A hollow stand carries a servo motor's power connector above its frame and lets four wires through. Datum: the connector's upright axis at the frame's flat top; x points to the shaft end.

- Connector: base 38 mm square, underside at z = 32 on a gasket 0.8 mm thick when squeezed. M3 screws at x, y = ±14.7; barrel 28.6 across, 8 deep; solder cups down to z = 20.
- Frame: bare pocket 0.3 deep, x = -17.2 to 24.7, y = ±17.2. In it are M4 threads at x = -2, y = ±9.7, and 2.5 mm holes at (14.2, 14.2) and (-14.2, -14.2).
- Also in the pocket: an earth screw at x = 2 and a wire slot 8.2 × 18 at x = -13. Both are reached from above.
- A gasket round the pocket needs a steady 1.15 mm gap.
- The stand must be earthed to the frame and keep out water jets.
- 6,000 a year.

A hollow, drafted box with bosses suits pressure die-casting in A380. The walls are 2.5 mm and the body 30 mm high, with a sloping front that leaves room for folded wires.

Bare lands stand 1.45 mm below the gasket's seat. In the 0.3 mm pocket they leave exactly 1.15 mm for the gasket, and they carry the earth. Two milled pins, 2.4 mm across, locate the stand.

The M4 screws hold two ears inside the hollow, so no fixing hole crosses the seal. The 30.5 mm opening for the connector's barrel continues down to the ears, which lets a screwdriver and the wires in from above. The two die cores meet along the ears' posts, which lean 4° so that the steel closes without rubbing.

Corner posts take the connector's M3 threads, 7.5 mm deep and blind against leaks. A slot from below cores out the thick toe ahead of the front posts.

CAD program (CadQuery, mm):

```python
"""Pedestal. z = 0 is the gasket's seat, 1.15 mm above the frame's flat top; x and y start at the connector's axis."""

import math
import cadquery as cq

CORE_DRAFT, PIN_DRAFT = 3, 2.5  # front of the toe and brow; the slot in the toe
FACE_STOCK = 0.4  # left on a casting where it is only faced for a gasket
PITCH = {2: 0.4, 2.5: 0.45, 3: 0.5, 4: 0.7, 5: 0.8}  # ISO 261 coarse threads
CLEAR = {2: 2.4, 2.5: 2.9, 3: 3.4, 4: 4.5, 5: 5.5}  # ISO 273 medium clearance holes
DRILL_POINT = 140
FRAME_W = 129
BARE_DEPTH = 0.3
BARE_Z = FRAME_W / 2 - BARE_DEPTH
GASKET_T = 0.8
FOOT_GASKET_T = 1.15
CAP_DRAFT = 1  # outer walls; the room inside has twice as much
POWER_TOP = 117.5
SHELL_H = 21
BASE_HOLES = 29.4
TAIL_HOLE_D = 30.5
POWER_SCREW_DEPTH = 7.5
PEDESTAL_Z = FRAME_W / 2 + FOOT_GASKET_T
PEDESTAL_H = POWER_TOP - SHELL_H - GASKET_T - PEDESTAL_Z
PEDESTAL_W, PEDESTAL_NOSE, PEDESTAL_TOE, PEDESTAL_BROW, PEDESTAL_R = 39, 27.5, 5, 3, 2
PEDESTAL_WALL, PEDESTAL_BOSS_D, PEDESTAL_DRAFT = 2.5, 8, 2
SHUT_OFF = 4  # lean of the ears' posts, along whose flanks the die's two cores shut on each other
LAND_W = 34
LAND_NOSE = 24.5
LAND_R = 2
LAND_H = PEDESTAL_Z - BARE_Z
EAR_X, EAR_Y, EAR_W, EAR_T, EAR_SPOT_D = -2, 9.7, 9.5, 3.5, 8.5  # two M4 screws, driven through the top, hold it on the frame
TOE_CORE_X, TOE_CORE_W, TOE_CORE_DEPTH, TOE_CORE_WALL = 19.5, 4.6, 14, 1  # a slot from the foot cores out the toe ahead of each front screw
PIP_AT, PIP_D, PIP_H, PIP_PLAY = 14.2, 2.5, 2.3, 0.1  # two milled pins locate it on the frame


def lean(height, angle):
    """How far a drafted wall moves over that height."""
    return height * math.tan(math.radians(angle))


def corners(x, y):
    return [(x, y), (-x, y), (-x, -y), (x, -y)]


def rounded(length, width, r, center):
    """A sketch of a rectangle with rounded corners."""
    return cq.Sketch().rect(length, width).vertices().fillet(r).moved(cq.Location(center))


def drill_depth(d, thread):
    """Depth of the full diameter under a blind thread."""
    return thread + 2 * PITCH[d]


def tapped_hole(d, depth):
    """A drilled and tapped hole from z = 0 down, at its major diameter for that depth."""
    core, end = d - PITCH[d], drill_depth(d, depth)
    return (
        cq.Workplane("XZ")
        .polyline([
            (0, 0), (d / 2, 0), (d / 2, -depth), (core / 2, -depth), (core / 2, -end),
            (0, -end - lean(core / 2, 90 - DRILL_POINT / 2)),
        ])
        .close()
        .revolve(360, (0, 0, 0), (0, 1, 0))
    )


BASE_SCREWS = corners(BASE_HOLES / 2, BASE_HOLES / 2)
PIPS = corners(PIP_AT, PIP_AT)[::2]
EARS = [(EAR_X, EAR_Y), (EAR_X, -EAR_Y)]
PEDESTAL_ROOF = PEDESTAL_H - PEDESTAL_WALL


def pedestal_outline(z, nose, inset=0.0):
    """The pedestal's plan at height z; its front lies at nose."""
    w = PEDESTAL_W / 2 + lean(PEDESTAL_H - z, CAP_DRAFT) - inset
    front = nose - inset
    return rounded(front + w, 2 * w, PEDESTAL_R, ((front - w) / 2, 0, z))


def pedestal_loft(wall=0.0):
    """Upright toe, sloping front and upright brow; with a wall, the room inside, which has more draft."""
    top = PEDESTAL_ROOF if wall else PEDESTAL_H + FACE_STOCK
    rows = [
        (-FACE_STOCK, PEDESTAL_NOSE),
        (PEDESTAL_TOE, PEDESTAL_NOSE - lean(PEDESTAL_TOE, CORE_DRAFT)),
        (PEDESTAL_H - PEDESTAL_BROW - wall, PEDESTAL_W / 2 + lean(PEDESTAL_BROW, CORE_DRAFT)),
        (top, PEDESTAL_W / 2),
    ]
    sections = [
        pedestal_outline(z, nose, wall and wall + lean(z - PEDESTAL_H / 2, CAP_DRAFT))
        for z, nose in rows
    ]
    return cq.Workplane("XY").placeSketch(*sections).loft(ruled=True)


PEDESTAL_BOTTOM = -LAND_H - FACE_STOCK
EAR_TOP = EAR_T - LAND_H


def pedestal_posts():
    """From the roof to the lands: a post in each corner, and one on each side whose foot is an ear. They reach out through the walls."""
    reach, height = PEDESTAL_NOSE, PEDESTAL_ROOF - PEDESTAL_BOTTOM
    ear = EAR_W / 2 + lean(height, SHUT_OFF)
    size = reach + PEDESTAL_BOSS_D
    bosses = [
        rounded(size, size, PEDESTAL_BOSS_D / 2 - 0.5,
                (u + math.copysign(reach / 2, u), v + math.copysign(reach / 2, v), 0))
        for u, v in BASE_SCREWS
    ]
    sides = [
        rounded(2 * ear, 2 * ear + reach, ear - 1, (u, v + math.copysign(reach / 2, v), 0))
        for u, v in EARS
    ]
    roof = cq.Workplane("XY", origin=(0, 0, PEDESTAL_ROOF))
    posts = roof.placeSketch(*bosses).extrude(-height, taper=PEDESTAL_DRAFT, combine=False)
    ears = roof.placeSketch(*sides).extrude(-height, taper=SHUT_OFF, combine=False)
    return posts.union(ears)


reach = 4 * PEDESTAL_NOSE
posts = pedestal_posts()

# Hollow, lands and pips
room = pedestal_loft(PEDESTAL_WALL).cut(posts)
lands = (
    cq.Workplane("XY")
    .placeSketch(rounded(LAND_NOSE + LAND_W / 2, LAND_W, LAND_R, ((LAND_NOSE - LAND_W / 2) / 2, 0, 0)))
    .extrude(-LAND_H)
    .intersect(posts)
)
pips = (
    cq.Workplane("XY", origin=(0, 0, -LAND_H))
    .pushPoints(PIPS)
    .circle((PIP_D - PIP_PLAY) / 2)
    .extrude(-PIP_H)
)

# The core for the receptacle's tail goes on down to the ears
tail_core = (
    cq.Workplane("XY", origin=(0, 0, PEDESTAL_H + FACE_STOCK))
    .circle(TAIL_HOLE_D / 2)
    .extrude(EAR_TOP - PEDESTAL_H, taper=PEDESTAL_DRAFT)
)
toe_core = (
    cq.Workplane("XY", origin=(TOE_CORE_X, 0, PEDESTAL_BOTTOM))
    .slot2D(LAND_W - 2 * TOE_CORE_WALL, TOE_CORE_W, 90)
    .extrude(TOE_CORE_DEPTH - PEDESTAL_BOTTOM, taper=PIN_DRAFT)
)

pedestal = (
    pedestal_loft()
    .cut(room)
    .intersect(cq.Workplane("XY").box(reach, reach, PEDESTAL_H, centered=(True, True, False)))
    .union(lands)
    .union(pips)
    .cut(tail_core)
    .cut(toe_core)
)

pedestal = (
    pedestal.copyWorkplane(cq.Workplane("XY", origin=(0, 0, EAR_TOP + FACE_STOCK)))
    .pushPoints(EARS)
    .cboreHole(CLEAR[4], EAR_SPOT_D, FACE_STOCK, 2 * EAR_T)
)

screw_hole = tapped_hole(3, POWER_SCREW_DEPTH)
for x, y in BASE_SCREWS:
    pedestal = pedestal.cut(screw_hole.translate((x, y, PEDESTAL_H)))

result = pedestal
```
